Inside a steel tray of a mains supply, a circuit board's live edges come within 1.7 mm of the bare walls, and this part must insulate floor and walls from it. From left side, face and underside (x, y, z), the floor's top is at z0.8, the walls' inner faces at x0.8 and x72.7, with 0.8 mm inside bends; the board covers x2.5–71, y31–183.5 at z7.7, on 5.4 mm posts at x/y 7.5/35.5, 7.5/178.5, 66/172, 7/112 and 67.2/65. Lid skirts slide down in the plane of the walls to z30; 8 mm wide screw lugs at y64 and y161 stand inward above z28.3; a latch moves along the right wall as far back as y47.5; a bay tab enters a 4 mm wide slot in the floor's last 12 mm at x19.35; and the lid's own film lies at z37.8. Flammability class V-0 is required, for 60,000 supplies a year.

A polycarbonate film of 0.4 mm, V-0 grade, insulates in little room. It is cut flat on a steel-rule die and its two walls are folded up, so one piece covers the floor and both corners without a seam.

The danger is the lid: a skirt coming down could catch the film's edge and crumple it. The walls therefore lean in by 1.5 degrees. At z30, where skirt meets tray, the film stands 29 × tan 1.5° = 0.76 mm clear of the steel, and the skirts pass outside it. Only the floor is taped, which leaves the walls free to lean.

They rise to 36.5 mm, just short of the lid's film. Notches 10 mm wide clear the screw lugs. The right wall begins at y50, behind the latch, and the floor is open round the bay tab. Holes of 5.6 mm drop over the posts and locate the film.

One stretch stays bare. From y31 to y50 the board's right edge faces the steel at 1.7 mm, and the latch comes nearer still, where mains needs about 2.5 mm of creepage to earthed metal. The moving latch leaves no room for film there, so the distance has to come from the board: its designer is asked to keep live copper and solder, in every layer, at least 2.5 mm back from that edge between y31 and y53, which is 3 mm past the front end of the film's wall, because a current can also creep round that end to the steel. That is enough without counting the air gap, which shrinks as the latch moves. It fits the board: the nearest live hole, for the neutral wire, ends 2.8 mm from the edge, which leaves its pad a ring of 0.3 mm on that side.

CAD program (CadQuery, mm):

```python
"""Liner. Taped to the floor only. Its bare walls lean in, so that the skirts of the cover pass outside them."""

from math import cos, radians, sin, tan
import cadquery as cq

W, L, H = 73.5, 185, 39
T, R, RELIEF = 0.8, 0.8, 1.0  # sheet, inside radius, bend relief
BEND = T + R
CASE_SCREW_Y = (64, 161)
LUG_W = 8
LUG_Z = 28.3
VENT_PITCH = (5.8, 5.4)
KEY_X, KEY_W, KEY_L = W / 2 - 3 * VENT_PITCH[0], 4, 12  # passes a tab in the floor of the bay
BOARD_X = (2.5, 71)
BOARD_SCREWS = [(64, 25), (7.5, 35.5), (7.5, 178.5), (66, 172), (7, 112), (67.2, 65)]
STANDOFF_D = 5.4
LINER_T, LINER_Z, LINER_Y, LINER_LEAN = 0.4, 36.5, (30.5, 50, 54), 1.5


def block(xs, ys, zs):
    size = [abs(b - a) for a, b in (xs, ys, zs)]
    return cq.Workplane("XY", origin=(min(xs), min(ys), min(zs))).box(*size, centered=False)


def span(middle, width):
    return middle - width / 2, middle + width / 2


inset = T + LINER_T / 2
lean = radians(LINER_LEAN)
top = inset + (LINER_Z - inset) * tan(lean)
bend_x = inset + (R - LINER_T / 2) * (tan(lean) + 1 / cos(lean))  # centre of the bend, at height BEND


def on_bend(radius, angle):
    return bend_x + radius * cos(radians(angle)), BEND + radius * sin(radians(angle))


# Half of the section, from the middle of the floor to the top of the wall and back
wall = 180 - LINER_LEAN
middle = (wall + 270) / 2
dx, dz = LINER_T / 2 * cos(lean), LINER_T / 2 * sin(lean)
liner = (
    cq.Workplane("XZ", origin=(0, LINER_Y[0], 0))
    .moveTo(W / 2, T)
    .lineTo(*on_bend(R, 270))
    .threePointArc(on_bend(R, middle), on_bend(R, wall))
    .lineTo(top - dx, LINER_Z + dz)
    .lineTo(top + dx, LINER_Z - dz)
    .lineTo(*on_bend(R - LINER_T, wall))
    .threePointArc(on_bend(R - LINER_T, middle), on_bend(R - LINER_T, 270))
    .lineTo(W / 2, T + LINER_T)
    .close()
    .extrude(-(L - BEND - LINER_Y[0]))
    .mirror("YZ", (W / 2, 0, 0), union=True)
)

liner = liner.cut(block((BOARD_X[1], W), (0, LINER_Y[1]), (0, H)))
for y in CASE_SCREW_Y:
    liner = liner.cut(block((0, W), span(y, LUG_W + 2 * RELIEF), (LUG_Z - 1, H)))
liner = liner.cut(block(span(KEY_X, KEY_W + 2 * RELIEF), (L - KEY_L - RELIEF, L), (0, H)))
liner = liner.cut(
    cq.Workplane("XY").pushPoints(BOARD_SCREWS[1:]).circle(STANDOFF_D / 2 + 0.1).extrude(BEND)
)

result = liner
```
